- Port half of a toy boat's gear housing; also clamps the motor.
- Datum: crankshaft axis on the centre line; mm aft, up, port.
- Crankshaft eyelet: 4.2 × 3, flange 6 × 0.3, face 7.6 port. Up to 57 N.
- Axle, 2 mm: 12 down, ends 8.6 port; gear thrust face 6.5 port.
- Final gear: 18.7 across, from 6.3 port inward; its 6.2 hub reaches 7.4 port.
- Crank hub turns from 11.3 port; crank bosses sweep past at 15.5.
- Motor 20.1 × 15.1 × 25, bosses 6.1 and 10: front centre 13.8 aft, 14.4 down, 3.1 starboard, nose up 10°.
- Other half: 2.6 screws at (5.9, 20) and (−8.9, −25.4), 3 mm pegs at (−3.2, 20) and (15.1, 4.1 down), 2 mm screw from this side at (26, 5.9 down). Bosses meet on the centre line, but 3.1 starboard at the second peg and 6.2 port at the 2 mm screw.
- Deck 31 down; 2.6 screw 5.5 aft, 14.6 port.
- Switch case on the deck: from 9.8 port outward, 17.6 to 32.8 aft, top 11 down.
- A 1.2 mm lead passes outside.
- 20,000 a year.

This half must hold two shafts 12 mm apart and a motor at 10°, so all seats are moulded in one ABS piece with a 1.5 mm wall.

The eyelet presses into a 4.16 mm bore. At 57 N the plastic behind it sees about 57/(4.2 × 2.7) = 5 MPa. The axle's hole is blind, so the axle cannot walk out. The wall steps 2 mm inward 8 mm above the crankshaft, and the step is cut away round the final gear.

The motor's seat has a front wall, a shelf and a rear stop. Rounded saddles in wall and stop centre both motor bosses. Bosses meet the other half and take its pegs and its 2.6 screws; the 2 mm clamp screw passes through this half from outside and bites in the other.

The foot is 2 mm thick with an open slot for its screw and a gusset above. A small hook holds the lead against the wall and ends 3.5 mm short of the passing crank. A window behind it lets the mould's core form its back.

The model, in build123d:

```python
"""Port tower. x runs aft from the bow, y up from the keel, z to port from the centre line; the brief's datum, the crankshaft, is at x 86.5, y 52."""

import math
from build123d import *

DRAFT = 0.7  # degrees, on deep walls where no other is named
WALL = 1.5
PILOT = 2.1
CLEAR = 2.8
SMALL_CLEAR = 2.2
DECK_Z = 21
FOOT_X, FOOT_Y, FOOT_T = 92, 14.6, 2  # a driver of 4.5 passes behind the cranks' hubs to these screws
FOOT_FRONT, FOOT_L = 84.5, 12
CRANK_X, CRANK_Z = 86.5, 52
TOWER_Y, TOWER_IN, STEP_Z, TOWER_TOP, TOWER_REAR = 9.7, 2, 60, 78, 97.3  # the upper part stands TOWER_IN further in
TOWER_FRONT = [(72.8, DECK_Z), (72.8, 33), (77.3, STEP_Z), (81, TOWER_TOP)]
TOWER_SCREWS = [(92.4, 72), (77.6, 26.6)]
TOWER_PEG, PEG_D = (83.3, 72), 3
BEARING_BOSS = 1.4
LEAD_D, HOOK, HOOK_L = 1.2, (96.5, 41.5), 3  # a hook on the port side holds the motor's lead 4.5 mm inboard of the crank's bosses
MODULE = 0.5
PINION_TEETH = 12
WHEEL_TEETH = 36
AXLE_Z = CRANK_Z - MODULE * (PINION_TEETH + WHEEL_TEETH) / 2
AXLE_D, AXLE_L, AXLE_Y = 2, 18, 0.4
HEX_BEARING = 3.6
EYELET_WALL = 0.3
END_PLAY = 0.2
STACK_Y0 = -6.5
FINAL_NOSE = 1.1
MOTOR_D = 20.1
MOTOR_FLATS = 15.1
MOTOR_CAN = 20
MOTOR_CAP = 5
MOTOR_BOSS = 6.1
MOTOR_HUB = 10
SADDLE_DROP = 3
MOTOR_Y, MOTOR_TILT, MOTOR_GAP = 3.1, 10, 14  # its front stands MOTOR_GAP from the axle
SEAT = MOTOR_FLATS / 2 + 0.05
BRIDGE, CLAMP = (-0.5, SEAT + 2.8), (10.6, SEAT + 2.9)  # bosses over the motor: behind its front, above its axis
CLAMP_Y = -6.2


def slope(length, draft=DRAFT):
    return abs(length) * math.tan(math.radians(draft))


def boss(x, y, d, z0, z1, mode=Mode.ADD):
    """A round boss or cored hole, d across at z0, drafted toward z1."""
    cone = Solid.make_cone(d / 2, d / 2 - slope(z1 - z0), abs(z1 - z0), Plane((x, y, z0), z_dir=(0, 0, z1 - z0)))
    add(cone, mode=mode)


def hole(x, y, d, z0, z1, lead=0.3):
    """A straight hole from its mouth at z0, with a lead-in."""
    mouth = Plane((x, y, z0), z_dir=(0, 0, z1 - z0))
    add(Solid.make_cylinder(d / 2, abs(z1 - z0), mouth), mode=Mode.SUBTRACT)
    if lead:
        add(Solid.make_cone(d / 2 + lead, d / 2, lead, mouth), mode=Mode.SUBTRACT)


def drafted(x0, x1, y0, y1, z0, z1, draft=DRAFT):
    """A block of those sizes at z0 that narrows toward z1."""
    (x0, x1), (y0, y1) = sorted((x0, x1)), sorted((y0, y1))
    rings = [Wire.make_polygon([(x0 + s, y0 + s, z), (x1 - s, y0 + s, z), (x1 - s, y1 - s, z), (x0 + s, y1 - s, z)]) for z, s in ((z0, 0), (z1, slope(z1 - z0, draft)))]
    return Solid.make_loft(rings, ruled=True)


def polar(r, degrees):
    return Vector(r, 0).rotate(Axis.Z, degrees)


MOTOR_FRONT = Vector(CRANK_X, AXLE_Z) + polar(MOTOR_GAP, -MOTOR_TILT)
ON_MOTOR = Location(MOTOR_FRONT, (0, 0, 1), -MOTOR_TILT)  # x along the motor from its front, y above its axis


def by_motor(u, v):
    return tuple((ON_MOTOR * Pos(u, v)).position)[:2]


def tower_side(motor_z, window, lug):
    """What both sides share, with the wall at -z and the motor's axis at motor_z. window: half the opening beside the motor."""
    outside, inside = -TOWER_Y, WALL - TOWER_Y
    stop = MOTOR_CAN + MOTOR_CAP + 0.1
    arm = CLAMP[0] + 2.4
    (x0, y0), (x1, y1) = TOWER_FRONT[1:3]
    step = [(x1 - WALL * (x1 - x0) / (y1 - y0), STEP_Z - WALL), (TOWER_REAR, STEP_Z - WALL), (TOWER_REAR, STEP_Z), TOWER_FRONT[2]]
    with BuildPart() as side:
        with BuildSketch(Plane.XY.offset(outside)):
            Polygon(TOWER_FRONT[0], (by_motor(stop + 1.8, -SEAT)[0], DECK_Z), by_motor(stop + 1.8, -SEAT), by_motor(stop + 1.8, -window), by_motor(1.5, -window), by_motor(1.5, window), by_motor(arm, window),
                    by_motor(arm, SEAT + 1.4), by_motor(7, SEAT + 1.4), by_motor(BRIDGE[0], BRIDGE[1] + 2), (TOWER_REAR, by_motor(*BRIDGE)[1] + 2), (TOWER_REAR, STEP_Z), *TOWER_FRONT[2:0:-1], align=None)
            with Locations(by_motor(*BRIDGE)):
                Circle(2.9)
            if lug:
                with Locations(by_motor(*CLAMP)):
                    Circle(2.7)
        extrude(amount=WALL)
        with BuildSketch(Plane.XY.offset(outside + TOWER_IN)) as upper:
            Polygon(*step[:2], (TOWER_REAR, TOWER_TOP), TOWER_FRONT[3], TOWER_FRONT[2], align=None)
            fillet(upper.vertices().group_by(Axis.Y)[-1], 2.6)
        extrude(amount=WALL)
        with BuildSketch(Plane.XY.offset(inside)):
            Polygon(*step, align=None)
        extrude(amount=TOWER_IN - WALL)
        # the motor's seat: front wall, shelf and rear stop; wall and stop centre its two bosses
        add(ON_MOTOR * drafted(-WALL - 0.1, 0, -SEAT - 1, SEAT + 1, inside, motor_z))
        add(ON_MOTOR * drafted(-1, stop + 1, -SEAT - WALL, -SEAT + 0.05, inside, motor_z))
        add(ON_MOTOR * drafted(stop - 0.05, stop + WALL, -SEAT - WALL, -SADDLE_DROP, inside, motor_z))
        for at, d in ((0, MOTOR_BOSS), (stop, MOTOR_HUB)):
            with Locations(ON_MOTOR * Pos(at, 0, motor_z)):
                Cylinder(d / 2 + 0.05, 4, rotation=(0, 90, 0), mode=Mode.SUBTRACT)
        with BuildSketch(Plane(ON_MOTOR * Pos(0, 0, motor_z) * Rot(0, 90, 0))):
            Circle(MOTOR_D / 2 + 0.05)
            Rectangle(MOTOR_D + 1, MOTOR_FLATS - 0.1, mode=Mode.INTERSECT)
        extrude(amount=stop - 0.1, mode=Mode.SUBTRACT)
        # foot, with an open slot for its screw
        add(drafted(FOOT_FRONT, FOOT_FRONT + FOOT_L, DECK_Z, DECK_Z + FOOT_T + 0.05, outside, -FOOT_Y - 4, 0.55))
        with BuildSketch(Plane((FOOT_X, DECK_Z - 1, -FOOT_Y), x_dir=(1, 0, 0), z_dir=(0, 1, 0))):
            Circle(CLEAR / 2)
            Polygon((-CLEAR / 2, 0), (CLEAR / 2, 0), (CLEAR / 2 + 0.1, 5), (-CLEAR / 2 - 0.1, 5), align=None)
        extrude(amount=FOOT_T + 2, mode=Mode.SUBTRACT)
        gusset = [(DECK_Z + 1, outside), (DECK_Z + 8, outside), (DECK_Z + 1, outside - 6)]
        add(Solid.extrude(Face(Wire.make_polygon([(FOOT_FRONT + 1, y, z) for y, z in gusset])), (2, 0, 0)).intersect(drafted(FOOT_FRONT + 1.7, FOOT_FRONT + 3.1, 0, 50, outside, outside - 8)).solids())
        boss(CRANK_X, CRANK_Z, 8, outside, outside - BEARING_BOSS)
        boss(CRANK_X, AXLE_Z, 3.6, outside, outside - 0.8)
    return side.part


def bearings(way, thrust, hub=0.0):
    """Thrust bosses and bores for the crankshaft and the axle, in the side at way * z. hub: room for the final gear's."""
    inside, flange = way * (TOWER_Y - WALL), thrust + way * (hub + EYELET_WALL)
    boss(CRANK_X, CRANK_Z, 6.6, inside, flange)
    boss(CRANK_X, AXLE_Z, 4.6, inside, thrust)
    hole(CRANK_X, CRANK_Z, HEX_BEARING + 2 * EYELET_WALL - 0.04, flange, way * (TOWER_Y + 2), 0.2)
    hole(CRANK_X, AXLE_Z, AXLE_D + 0.04, thrust, way * (AXLE_L / 2 + 0.15) - AXLE_Y, 0.2)


def wall_z(height):
    """How far the tower's outer face stands from the centre line at a height."""
    return TOWER_Y - TOWER_IN * (height > STEP_Z)


def hook_window():
    """The way through the wall to the back of the lead's hook."""
    (x, y), half = HOOK, HOOK_L / 2 + 0.3
    return drafted(x - half, x + half, y - LEAD_D / 2 - 0.1, y + LEAD_D / 2 + 1, TOWER_Y - WALL, TOWER_Y + LEAD_D + 0.1)


shared = mirror(tower_side(MOTOR_Y, 2, True), Plane.XY)
with BuildPart() as side:
    add(shared)
    boss(CRANK_X, CRANK_Z, MODULE * WHEEL_TEETH + 1.8, TOWER_Y - TOWER_IN - WALL, END_PLAY + 0.1 - STACK_Y0, Mode.SUBTRACT)  # the step clears the final gear
    bearings(1, -STACK_Y0, FINAL_NOSE)
    for x, y in TOWER_SCREWS:
        boss(x, y, 5.4, wall_z(y) - WALL, 0)
        boss(x, y, PILOT + 0.1, 0, TOWER_Y, Mode.SUBTRACT)
        hole(x, y, PILOT, 0, 0.4, 0.4)
    hole(*TOWER_SCREWS[0], 5.8, wall_z(TOWER_TOP), wall_z(TOWER_TOP) - 0.5, 0)
    boss(*TOWER_PEG, 5.2, wall_z(TOWER_TOP) - WALL, 0)
    boss(*TOWER_PEG, PEG_D + 0.15, 0, TOWER_Y, Mode.SUBTRACT)
    boss(*by_motor(*BRIDGE), 5.6, TOWER_Y - WALL, -MOTOR_Y)
    boss(*by_motor(*BRIDGE), 5.6, TOWER_Y, TOWER_Y + 1.3)
    boss(*by_motor(*BRIDGE), PEG_D + 0.15, -MOTOR_Y, TOWER_Y, Mode.SUBTRACT)
    boss(*by_motor(*CLAMP), 5.2, TOWER_Y - WALL, -CLAMP_Y)
    hole(*by_motor(*CLAMP), SMALL_CLEAR, TOWER_Y, -CLAMP_Y, 0)
    x, y = HOOK
    add(drafted(x - HOOK_L / 2, x + HOOK_L / 2, y - LEAD_D / 2 - 1.3, y + LEAD_D / 2 + 0.7, TOWER_Y, TOWER_Y + LEAD_D + 1.1))
    add(hook_window(), mode=Mode.SUBTRACT)

result = side.part
```
